Design the hand knob that sets a gas regulator's pressure. All heights are from the foot of its steel hub.

- The hub is 12.5 mm across and 7 mm high, with a hexagon 16 mm across flats from 2 to 5 mm. Its foot is a stop and must touch first.
- A lock nut, 13 mm across flats, sits on the hub and is tightened with a socket. The screw's end reaches 17 mm.
- A plastic cap closes the top: a disc of 28.3 x 1.8 mm with three legs, 7 mm wide, whose hooks reach 0.5 mm outward, 13.2 mm under the disc.
- Below is a round neck. With the knob fully in, the neck's top edge is at -7 mm and it widens downward from 30.1 to 31.2 mm. The knob moves out by 8.75 mm and should still cover that edge.
- Wet hands; up to 3 N m.
- 20,000 a year.

Wet hands and 3 N m call for a large ribbed grip with a positive drive. At 20,000 a year, ABS moulded round the steel hub gives both in one shot, and the hub's hexagon is locked in the plastic.

The grip tapers from 35.6 to 33.4 mm for draft and has twelve ribs, 4 mm wide and 0.7 mm high. The skirt reaches down to -17 mm. Fully out, the neck's edge is at -15.75, so it stays covered by about 1 mm. The skirt's bore is 32 mm at the mouth and clears the neck.

The plastic round the hub starts 0.5 mm above its foot, so steel meets the stop. A 2 mm web joins hub and grip.

Above the web is a recess 29 mm wide and 13 mm deep, with room for a socket. Three windows in the web let the cap's legs through to hook under its edge, so the mould needs no undercut. Three ledges carry the cap's disc flush with the rim.

The part in FreeCAD (millimetres):

```python
"""Knob. Moulded round its hub, whose foot is z = 0. The cap's legs hook through windows in its web."""

import FreeCAD as App
import Part
from FreeCAD import Vector
from math import cos, radians, sin, tan

DRAFT = 1
KNOB_D, KNOB_TOP_D, KNOB_L = 35.6, 33.4, 36.5
KNOB_RIBS, KNOB_RIB = 12, (4, 0.7)  # count; width, height
KNOB_BORE, KNOB_BOSS_D, KNOB_WEB, KNOB_RECESS = 32, 22, 2, (29, 13)
HUB_D, HUB_L, HUB_AF, HUB_HEX, HUB_PROUD = 12.5, 7, 16, 3, 0.5  # steel insert of the knob
KNOB_FLOOR = HUB_L - HUB_PROUD
KNOB_WINDOW, KNOB_LEDGE = (11.9, 8), (12.5, 1.3)  # for the cap's legs, and ribs under its rim: inner radius, width
KNOB_CAP_T = 1.8
LEGS = 3

Z = Vector(0, 0, 1)


def turned(lower, upper):
    """A solid about Z from (diameter, z) corners, closed along the axis."""
    (d1, z1), (d2, z2) = lower, upper
    return Part.makeCone(d1 / 2, d2 / 2, z2 - z1, Vector(0, 0, z1))


def spokes(count, inner, outer, t, z, height, turn=0, draft=DRAFT):
    """Radial webs between two radii, t thick at z, which thin with their draft over this height."""
    inset = height * tan(radians(draft))
    # a wedge narrows along Y, so it is stood up
    one = Part.makeWedge(
        inner, 0, -t / 2, -t / 2 + inset, inner + inset,
        outer, height, t / 2, t / 2 - inset, outer - inset,
    )
    one.rotate(Vector(0, 0, 0), Vector(1, 0, 0), 90)
    one.translate(Vector(0, 0, z))
    webs = []
    for i in range(count):
        spoke = one.copy()
        spoke.rotate(Vector(0, 0, 0), Z, turn + i * 360 / count)
        webs.append(spoke)
    return Part.makeCompound(webs)


def taper(height):
    """What a diameter loses to draft over this height."""
    return 2 * height * tan(radians(DRAFT))


def rounded_rectangle(x, z, length, width, r):
    """A wire centred on (x, 0, z)."""
    dx, dy = length / 2 - r, width / 2 - r
    centres = [(x + dx, dy), (x - dx, dy), (x - dx, -dy), (x + dx, -dy)]
    arcs = [
        Part.makeCircle(r, Vector(cx, cy, z), Z, 90 * i, 90 * (i + 1))
        for i, (cx, cy) in enumerate(centres)
    ]
    edges = []
    for i, arc in enumerate(arcs):
        edges.append(Part.makeLine(arcs[i - 1].Vertexes[-1].Point, arc.Vertexes[0].Point))
        edges.append(arc)
    return Part.Wire(edges)


def ribbed(d, top_d, length, count, rib):
    """A tapered grip with flat ribs along it."""
    grip = turned((d, 0), (top_d, length))
    sections = [
        rounded_rectangle(size / 2 + rib[1] - 1, z, 2, width, 0.5)
        for z, size, width in ((0, d, rib[0]), (length, top_d, rib[0] - taper(length)))
    ]
    one = Part.makeLoft(sections, True, True)
    ribs = []
    for i in range(count):
        copy = one.copy()
        copy.rotate(Vector(0, 0, 0), Z, i * 360 / count)
        ribs.append(copy)
    return grip.fuse(ribs).removeSplitter()


def hub_hexagon(low, high):
    r = HUB_AF / cos(radians(30)) / 2
    corners = [Vector(r * cos(radians(60 * i)), r * sin(radians(60 * i)), low) for i in range(6)]
    outline = Part.makePolygon(corners + corners[:1])
    prism = Part.Face(outline).extrude(Vector(0, 0, high - low))
    upright = [e for e in prism.Edges if abs(e.Vertexes[0].Z - e.Vertexes[-1].Z) > 0.1]
    return prism.makeFillet(0.8, upright)


(recess_d, recess_l), (window_r, window_w), (ledge_r, ledge_t) = KNOB_RECESS, KNOB_WINDOW, KNOB_LEDGE
top, web = KNOB_FLOOR + recess_l, KNOB_FLOOR - KNOB_WEB
under, over, root = KNOB_BORE - 1.5 * taper(KNOB_L - top + web), recess_d - taper(recess_l), KNOB_BOSS_D + taper(web)

hub = Part.makeCylinder(HUB_D / 2, HUB_L).fuse(hub_hexagon((HUB_L - HUB_HEX) / 2, (HUB_L + HUB_HEX) / 2))
windows = turned((recess_d - taper(top - web), web), (recess_d, top)).common(
    spokes(LEGS, window_r, recess_d, window_w, web, top - web, draft=0)
)
ledges = spokes(LEGS, ledge_r, recess_d / 2 + 1, ledge_t, KNOB_FLOOR, recess_l - KNOB_CAP_T, 180 / LEGS)

knob = ribbed(KNOB_D, KNOB_TOP_D, KNOB_L, KNOB_RIBS, KNOB_RIB)
knob.translate(Vector(0, 0, top - KNOB_L))
knob = knob.cut(turned((KNOB_BORE, top - KNOB_L), (under, web)))
knob = knob.fuse(turned((KNOB_BOSS_D, HUB_PROUD), (root, web)))
knob = knob.cut(turned((over, KNOB_FLOOR), (recess_d, top)))
# the round corners on both sides of the web
corners = []
for edge in knob.Edges:
    c = edge.CenterOfMass
    if abs(c.x) < 1 and abs(c.y) < 1 and web - 0.1 < c.z < KNOB_FLOOR + 0.1:
        corners.append(edge)
knob = knob.makeFillet(0.6, corners)

result = knob.cut(windows).fuse(ledges).cut(hub)
Part.show(result)
```
